In the battery pack, a circuit board lies above a soft pouch cell, and the solder joints under the board must never touch the pouch. Design what goes between them.

Take the cell's top face as z = 0. The cell is 30 wide and its long edges are rounded at 1.5 mm. The board is 31.6 wide and 28 long, centred on the cell's width, with its underside at z = 1.5. It overhangs the cell's front end by 1.7 mm. Ribs carry the board at its side edges, from 15.2 mm out from the middle. The cell may swell by 1 mm over its life and mustn't be pressed when it does. It gets warm in flight, and the pack is shaken. 100,000 a year, placed by hand before the board goes in.

There is 1.5 mm between cell and board, and 1 mm of it belongs to the swelling, so the pad can be 0.5 mm thick at most. I use that. Foam of this thickness insulates and is soft against the pouch. Its own adhesive holds it to the cell, so it can't shift when the pack is shaken.

The pad alone doesn't keep the joints off the pouch, because 0.5 mm of foam and 1 mm of swelling leave 0 mm for the joints' own height. At full swelling the foam touches the board, and a joint that stands out below would press into the foam and on the pouch, and a sharp one could pierce both. So I ask the board's designer to surface-mount all its parts on its top face and to solder the leads there too, with 0 mm standing out of its underside. The pad is drawn for that flat face: at full swelling the foam just meets it and isn't squeezed. Until the board has that face, no pack may be built.

It is 28 mm long, the full length of the board, which also covers the pouch's front edge where the board overhangs. At 28 mm wide it stays 1.2 mm clear of the ribs on each side. The corners are rounded at 1 mm so that they don't lift.

A plain outline in sheet foam is a job for die cutting, with one cheap steel-rule die.

The part in CadQuery (millimetres):

```python
"""Cell pad."""

import cadquery as cq

CELL_PAD = (28, 28, 0.5)
FOAM_R = 1

size = CELL_PAD

foam = (
    cq.Workplane("XY")
    .rect(*size[:2])
    .extrude(size[2])
    .edges("|Z")
    .fillet(FOAM_R)
)

result = foam
```
